This is the outer, high-voltage winding of one phase of a 75 kVA transformer, at 60 Hz and 4 V a turn.

- Supplies from 440 to 500 V; 52 A at 480 V. The setting, made by bolting an M8 cable ring to the front, must match the supply within 2%.
- Loss of 370 W at most at 480 V, hot; limit 190 °C.
- It is wound over a tube 156 x 214 mm outside, with 39 mm corner radii, between end blocks 340 mm apart.
- Neighbouring coils stand 200 mm apart, with at least 10 mm between them.
- The inner end runs to a terminal whose back is 185 mm in front of the coil's centre and 100 mm to the right, seen from the front. It is welded there 28 to 58 mm above the winding.
- A terminal bar crosses 160 to 185 mm in front of the centre; it reaches from 35 mm below the winding's top to 15 mm above it.
- 4,500 a year, at low metal cost.

For 480 V I need 120 turns. Taps every three turns, from 126 to 108, suit 504 to 432 V, and no supply is more than 1.4% from a tap.

Aluminium wire of 9 x 3.55 mm loses 52² x 86.8 x 0.045 / 32 = 330 W. Wrapped in aramid, it takes 9.3 mm of height, so 35 turns fill a layer. Three full layers and one of 21 turns make a 16 mm build. The coil is 188 mm wide, which leaves 12 mm to its neighbour.

That short outer layer holds every tap. Each is a loop of the unbroken wire, bent round a pin into an 8.4 mm eye, so no joint is buried in the coil. Loops alternate 30 mm left and right of the middle, which gives spanners room, and all lie well below the terminal bar.

The wire's inner end rises from the first turn and crosses 20 mm above the other layers to its terminal.

CAD program (FreeCAD, mm):

```python
"""Primary winding. The origin is the coil's centre, 170 mm below the winding's top; the front is +y."""

import math

import FreeCAD as App
import Part
from FreeCAD import Vector

BOTH = (1, -1)
SKIN = 1.52
LUG_HOLE = {8: 8.4, 10: 10.5, 12: 13}  # standard lug holes
RAIL_H = 80
FLOOR_Z = RAIL_H + SKIN
PAD_T = 12
LEG, STACK, WINDOW_H, LEG_PITCH = 90, 120, 380, 200
CORE_H = WINDOW_H + 2 * LEG
BOARD_T = 6  # packing round the core
HV_TURNS = 120
TAP_TURNS = 3
TAPS = 7
NOMINAL_TAP = 2
WINDING_H = 340
WIRE_W, WIRE_T, WRAP = 9, 3.55, 0.3  # the primary's wire, and its aramid wrap on both sides together
FLAT_R, EDGE_R = 6, 23  # the wire's bends, at its middle
TURN_H, LAYER_TURNS, ALL_TURNS = WIRE_W + WRAP, 35, HV_TURNS + NOMINAL_TAP * TAP_TURNS  # to the +5% tap
SLEEVE_T, DUCT, LV_BUILD, BARRIER_T, HV_BUILD = 2, 10, 18, 1, 16
BORE_X = LEG / 2 + 2
BORE_Y = STACK / 2 + BOARD_T
LV_X, LV_Y, LV_R = BORE_X + SLEEVE_T, BORE_Y + SLEEVE_T + DUCT, 10  # inside of the secondary
BARRIER_AT = LV_BUILD + DUCT  # measured from there
HV_AT = BARRIER_AT + BARRIER_T
COIL_Y = LV_Y + HV_AT + HV_BUILD
TAP_HOLE, TAP_X, TAP_PITCH = 18, 30, TAP_TURNS * TURN_H
LOWER_Z = FLOOR_Z + PAD_T
CORE_Z = LOWER_Z + BOARD_T
MID_Z = CORE_Z + CORE_H / 2
COIL_TOP = MID_Z + WINDING_H / 2
LEAD_Z = COIL_TOP + 20
TAP_Z = COIL_TOP - WINDING_H + ALL_TURNS % LAYER_TURNS * TURN_H  # top of the short outer layer, well below the terminal bar
BAR_T = 25
BAR_Y = 160
FACE_Y = BAR_Y + BAR_T
LEAD_TURN_UP = 38
H_OFFSET = -LEG_PITCH / 2


def rounded_block(x, y, r, height):
    """A block of half sizes x and y about the origin, its upright edges rounded."""
    block = Part.makeBox(2 * x, 2 * y, height, Vector(-x, -y, -height / 2))
    return block.makeFillet(r, [e for e in block.Edges if e.BoundBox.ZLength > height / 2])


def wound(inside, build, height, x=LV_X, y=LV_Y, r=LV_R):
    """A rounded rectangular tube that begins `inside` out from the former x, y, r."""
    out = inside + build
    outer = rounded_block(x + out, y + out, r + out, height)
    return outer.cut(rounded_block(x + inside, y + inside, r + inside, height))


def bent_path(points, radii):
    """A wire through the points, with an arc of the given radius at each inner one."""
    edges, start = [], points[0]
    for before, corner, after, r in zip(points, points[1:], points[2:], radii):
        a = (before - corner).normalize()
        b = (after - corner).normalize()
        half = a.getAngle(b) / 2
        middle = corner + (a + b).normalize() * (r / math.sin(half) - r)
        first, last = corner + a * (r / math.tan(half)), corner + b * (r / math.tan(half))
        edges.append(Part.LineSegment(start, first).toShape())
        edges.append(Part.Arc(first, middle, last).toShape())
        start = last
    edges.append(Part.LineSegment(start, points[-1]).toShape())
    return Part.Wire(edges)


COIL_CORNERS = [App.Placement(Vector(s * (LV_X - LV_R), LV_Y - LV_R, 0), App.Rotation(Vector(0, 0, 1), -45 * s))
                * App.Placement(Vector(0, LV_R, 0), App.Rotation()) for s in BOTH]  # y runs out through the build
TAP_FEET = [Vector(TAP_X * (-1) ** k, COIL_Y, TAP_Z - MID_Z - k * TAP_PITCH) for k in range(TAPS)]


def start_wire():
    """The wire's own end, in its wrap: it rises from the first turn within the first layer and crosses high over the others."""
    root = COIL_CORNERS[1] * App.Placement(Vector(0, HV_AT + (WIRE_T + WRAP) / 2, WINDING_H / 2), App.Rotation())
    x, y, z = root.Base.x, root.Base.y, root.Base.z
    high, back = LEAD_Z - MID_Z + WIRE_T / 2, FACE_Y - WIRE_T / 2
    path = bent_path([Vector(x, y, z), Vector(x, y, high), Vector(H_OFFSET, y + x - H_OFFSET, high),
                      Vector(H_OFFSET, back, high), Vector(H_OFFSET, back, LEAD_Z - MID_Z + LEAD_TURN_UP)],
                     (FLAT_R, EDGE_R, FLAT_R))
    w, t = WIRE_W / 2, WIRE_T / 2
    section = Part.makePolygon([Vector(-w, -t, 0), Vector(w, -t, 0), Vector(w, t, 0), Vector(-w, t, 0),
                                Vector(-w, -t, 0)])
    return path.makePipeShell([section.transformed(root.toMatrix())], True, False)


def tap_loop():
    """The unbroken wire is drawn out of its turn and bent round a pin as it is wound: an eye for a lug M8."""
    t = WIRE_T
    hole_r = LUG_HOLE[8] / 2
    eye_r = hole_r + t
    eye = Vector(0, TAP_HOLE, 0)

    # bends of radius t lead from the foot into the neck, and from the neck into the eye
    low = Vector(2 * t, t, 0)
    high = Vector(2 * t, TAP_HOLE - math.sqrt((eye_r + t) ** 2 - (2 * t) ** 2), 0)
    to_eye = (eye - high).normalize()
    neck_end = high + to_eye * t
    side = [
        Part.Arc(Vector(2 * t, 0, 0), low + Vector(-1, -1, 0).normalize() * t, Vector(t, t, 0)).toShape(),
        Part.LineSegment(Vector(t, t, 0), Vector(t, high.y, 0)).toShape(),
        Part.Arc(Vector(t, high.y, 0), high + (to_eye + Vector(-1, 0, 0)).normalize() * t, neck_end).toShape(),
    ]
    other_side = [e.mirror(Vector(0, 0, 0), Vector(1, 0, 0)) for e in reversed(side)]
    round_eye = Part.Arc(neck_end, Vector(0, TAP_HOLE + eye_r, 0), Vector(-neck_end.x, neck_end.y, 0)).toShape()
    foot = Part.makePolygon([Vector(-2 * t, 0, 0), Vector(-2.5 * t, 0, 0), Vector(-2.5 * t, -t, 0),
                             Vector(2.5 * t, -t, 0), Vector(2.5 * t, 0, 0), Vector(2 * t, 0, 0)])
    outline = Part.Wire(foot.Edges + side + [round_eye] + other_side)
    loop = Part.Face(outline).extrude(Vector(0, 0, -WIRE_W))
    return loop.cut(Part.makeCylinder(hole_r, WIRE_W, Vector(0, TAP_HOLE, -WIRE_W)))


winding = wound(HV_AT, HV_BUILD, WINDING_H)  # three full layers and a short one as one body
loop = tap_loop()
winding = winding.multiFuse([start_wire()] + [loop.translated(foot) for foot in TAP_FEET])

result = winding.removeSplitter()
Part.show(result)
```
